This part wraps the left end of a bench-top laboratory cabinet: top, front pillar, bottom and back. 150 a year; money for a mould isn't available. Flame-retardant material. Sizes in mm: x outward from the cabinet's middle, y from its front, z from the bench.

- Outline shared with frame and trim: z 24 to 958, y 0 to 856. The front is an arc of radius 2150, foremost at z 605. Below z 370 the back steps in to y 680. Corner radii: 100 at the top, 75 front bottom, 110 rear bottom, 45 and 20 at the step.
- Width: x 272 to 464.
- End ring: 6 mm thick, cemented inside the band at x 458 to 464, with 0.2 mm round it for the cement.
- Frame: plate at x 272 to 284, with M4 threads in its top and bottom edges at y 260 and 540. Behind the step it runs on rearward through the shell.
- Front: open outboard of a curved pillar edge, x 323 at z 400, for a status light.
- Door rail: M4 at x 403 and 449, z 339, 52 N each.
- Door catch, bottom: M4 at x 449, y 206 and 234.

Every surface in this outline curves one way only, so the shell can be a single flat band, routed with all its openings and bent hot over a form. That needs a simple form instead of a mould. The band must not be laser-cut: this ABS melts at the edge and gives off poisonous, corrosive fumes. The sheet is 4 mm flame-retardant ABS.

The band closes on itself in a butt seam on the back, at z 425, which is solvent-welded last. The blank has 0.4 mm of gap there.

Hot bending does not repeat exactly. The four frame holes, two in the top and two in the bottom, are therefore slots that allow 1.5 mm each way from front to back. The inner edge stands 0.4 mm off the frame's face plane. Below the seam at the rear it moves out to x 284.4, because the frame passes there.

The front is cut away along the pillar's curve, which leaves a pillar about 50 mm wide at its narrowest. Rail and catch get plain 4.5 mm holes.

CAD program (CadQuery, mm):

```python
"""Left shell. It is drawn at positive x and then mirrored, so the finished part lies at negative x."""

import math
import cadquery as cq

SIDES = (1, -1)
CLEAR = {2: 2.4, 2.5: 2.9, 3: 3.4, 4: 4.5, 5: 5.5, 6: 6.6}  # ISO 273 medium clearance holes
TOP, BOTTOM, REAR, STEP_Y, STEP_Z = 958, 24, 856, 680, 370
BOW_R, BOW_Z = 2150, 605  # the front is one arc, foremost at BOW_Z
TOP_R, CHIN_R, HEEL_R, STEP_R, THROAT_R = 100, 75, 110, 45, 20
BEND_FLAT = 6  # straight length between two hot bends
HALF = 272
FRAME_T = 12
SHELL_X = 464
FRAME_X = HALF + FRAME_T
SKIN = 4
SEAM = 0.4
SHELL_SEAM_Z = 425
RING_T = 6
RING_X = SHELL_X - RING_T
SCOOP = [(100, 470, 520), (150, 417, 470), (200, 378, 433), (250, 351, 403), (300, 334, 384), (350, 325, 372), (400, 323, 368), (450, 327, 370),
         (500, 337, 378), (550, 352, 391), (600, 370, 405), (650, 390, 421), (700, 411, 437), (750, 432, 453), (800, 451, 471), (850, 467, 491)]  # z, x of the pillar's edge, x of the lens's edge
SHELL_FLOAT = 1.5
SHELL_SCREW_Y = (260, 540)
HANDLE_Y = 352
HANDLE_POSTS = 264
RAIL_FOOT_X = 394
RAIL_FOOT_Z = (330, 348)
RAIL_FOOT_EDGE = 9
CATCH = (18, 40, 35)
CATCH_SCREWS = 28


def block(x, y, z):
    """A box between two x, two y and two z."""
    return cq.Workplane("XY", origin=(x[0], y[0], z[0])).box(x[1] - x[0], y[1] - y[0], z[1] - z[0], centered=False)


def polar(centre, radius, degrees):
    return (centre[0] + radius * math.cos(math.radians(degrees)), centre[1] + radius * math.sin(math.radians(degrees)))


def tangents(circles):
    """For circles (u, v, r) passed anticlockwise, r < 0 where hollow: the outward direction of the line that leaves each."""
    pairs = zip(circles, circles[1:] + circles[:1])
    return [math.degrees(math.atan2(b[1] - a[1], b[0] - a[0]) - math.acos((a[2] - b[2]) / math.dist(a[:2], b[:2]))) for a, b in pairs]


def taut_line(sketch, circles, inset=0):
    """Adds to a workplane the line drawn taut round the circles."""
    angles = tangents(circles)
    for k, circle in enumerate(circles):
        sweep = (angles[k] - angles[k - 1]) % 360 - (360 if circle[2] < 0 else 0)
        start, middle, end = [polar(circle, circle[2] - inset, angles[k - 1] + sweep * f) for f in (0, 0.5, 1)]
        sketch = sketch.lineTo(*start) if k else sketch.moveTo(*start)
        sketch = sketch.threePointArc(middle, end)
    return sketch.close()


def corner_behind_bow(radius, z):
    return (BOW_R - math.sqrt((BOW_R - radius) ** 2 + BEND_FLAT ** 2 - (z - BOW_Z) ** 2), z, radius)


BOW, BROW, CHIN = (BOW_R, BOW_Z, BOW_R), corner_behind_bow(TOP_R, TOP - TOP_R), corner_behind_bow(CHIN_R, BOTTOM + CHIN_R)
BACK_CORNERS = [(STEP_Y - HEEL_R, BOTTOM + HEEL_R, HEEL_R), (STEP_Y + THROAT_R, STEP_Z - THROAT_R, -THROAT_R),
                (REAR - STEP_R, STEP_Z + STEP_R, STEP_R), (REAR - TOP_R, TOP - TOP_R, TOP_R)]
SIDE = [BROW, BOW, CHIN] + BACK_CORNERS


def scoop(column, inset):
    """All that lies outboard of the pillar's edge (column 1) or the lens's edge (column 2), with sides square to the bow."""
    wires = []
    for depth in (-10, 100):
        curve = [(row[column], BOW_Z + (BOW_R - depth) * math.tan(math.asin((row[0] - BOW_Z) / (BOW_R - inset)))) for row in SCOOP]
        section = (
            cq.Workplane("XZ", origin=(0, depth, 0))
            .spline(curve)
            .lineTo(560, curve[-1][1])
            .lineTo(560, curve[0][1])
            .close()
        )
        wires.append(section.val())
    return cq.Workplane(obj=cq.Solid.makeLoft(wires, True))


RAIL_FOOT_SCREWS = [(x, sum(RAIL_FOOT_Z) / 2) for x in (RAIL_FOOT_X + RAIL_FOOT_EDGE, RING_X - RAIL_FOOT_EDGE)]
HANDLE_POST_Y = [HANDLE_Y + s * HANDLE_POSTS / 2 for s in SIDES]
CATCH_AT = (RING_X - CATCH[0] / 2, min(HANDLE_POST_Y))
CATCH_HOLES = [(CATCH_AT[0], CATCH_AT[1] + s * CATCH_SCREWS / 2) for s in SIDES]


def shell_band():
    section = taut_line(cq.Workplane("YZ", origin=(HALF + SEAM, 0, 0)), SIDE)
    shell = taut_line(section, SIDE, SKIN).extrude(SHELL_X - HALF - SEAM)
    shell = shell.cut(block((0, FRAME_X + SEAM), (BACK_CORNERS[0][0] - 10, 900), (0, SHELL_SEAM_Z)))  # the side frame passes here
    shell = shell.cut(block((0, 500), (REAR - 10, 900), (SHELL_SEAM_Z, SHELL_SEAM_Z + SEAM)))  # the band is drawn round its end ring, and this butt seam is cemented last
    shell = shell.cut(scoop(1, SKIN))
    screw_slots = (
        cq.Workplane("XY")
        .pushPoints([(HALF + FRAME_T / 2, y) for y in SHELL_SCREW_Y])
        .slot2D(CLEAR[4] + 2 * SHELL_FLOAT, CLEAR[4], 90)
        .extrude(TOP)
    )
    rail_foot_holes = cq.Workplane("XZ", origin=(0, STEP_Y, 0)).pushPoints(RAIL_FOOT_SCREWS).circle(CLEAR[4] / 2).extrude(SKIN)
    catch_holes = cq.Workplane("XY", origin=(0, 0, BOTTOM)).pushPoints(CATCH_HOLES).circle(CLEAR[4] / 2).extrude(SKIN)
    return shell.cut(screw_slots).cut(rail_foot_holes).cut(catch_holes)


result = shell_band().mirror("YZ")
```
